A caster wheel under a robotic mower turns on a pin held in a plastic fork. Please design the pin.

With the middle of the wheel as datum, the fork's two legs have their outer faces 17.5 mm to either side, and each leg is 3 mm thick. Their holes are 6.15 mm. The wheel is 28 mm wide with a 6.2 mm bore, and runs directly on the pin. The worst load is the mower's full weight, 54 N, on this one wheel.

The wheel must come off for cleaning, so the pin has to be removable from one side with simple tools, yet may not work loose. Mud, fertiliser and standing water are normal. Yearly need: 30,000.

With the 54 N taken at mid-span between legs 32 mm apart, the moment is 54 × 32 / 4 = 430 N·mm. In a 6 mm pin that is 20 MPa, so the holes decide the diameter and strength doesn't.

Fertiliser and standing water call for stainless 304. At this volume the pin is cold headed from wire and its groove is rolled, with no cutting.

One end has a head 10 mm across and 2 mm thick, which can't pass the leg. The other end has a groove 5 mm in diameter and 0.75 mm wide, for a standard 0.7 mm E-clip that a screwdriver pushes off. From head to groove is 35.3 mm against 35 mm across the fork, so the clip doesn't pinch the legs. The tip is chamfered to find the second hole.

The part in build123d (millimetres):

```python
"""Axle. z = 0 is the underside of the head, 17.65 mm from the middle of the wheel, and the shank runs toward -z."""

from build123d import *

CUT = Mode.SUBTRACT
CASTER_W = 28
CASTER_PIN = 6
FORK_GAP, FORK_LEG = CASTER_W / 2 + 0.6, 3
AXLE_L = 2 * (FORK_GAP + FORK_LEG) + 0.1
AXLE_R = CASTER_PIN / 2
AXLE_SECTION = [(0, 2), (4.5, 2), (5, 1.5), (5, 0), (AXLE_R, 0), (AXLE_R, -AXLE_L - 2.3), (AXLE_R - 0.5, -AXLE_L - 2.8), (0, -AXLE_L - 2.8)]
AXLE_GROOVE = (5, -AXLE_L - 0.75, -AXLE_L)


def grooved_pin(section, groove, low, high):
    with BuildPart() as pin:
        with BuildSketch(Plane.XZ):
            Polygon(*section, align=None)
            with Locations((groove / 2, low)):
                Rectangle(2, high - low, align=Align.MIN, mode=CUT)
        revolve(axis=Axis.Z)
    return pin.part


result = grooved_pin(AXLE_SECTION, *AXLE_GROOVE)
```
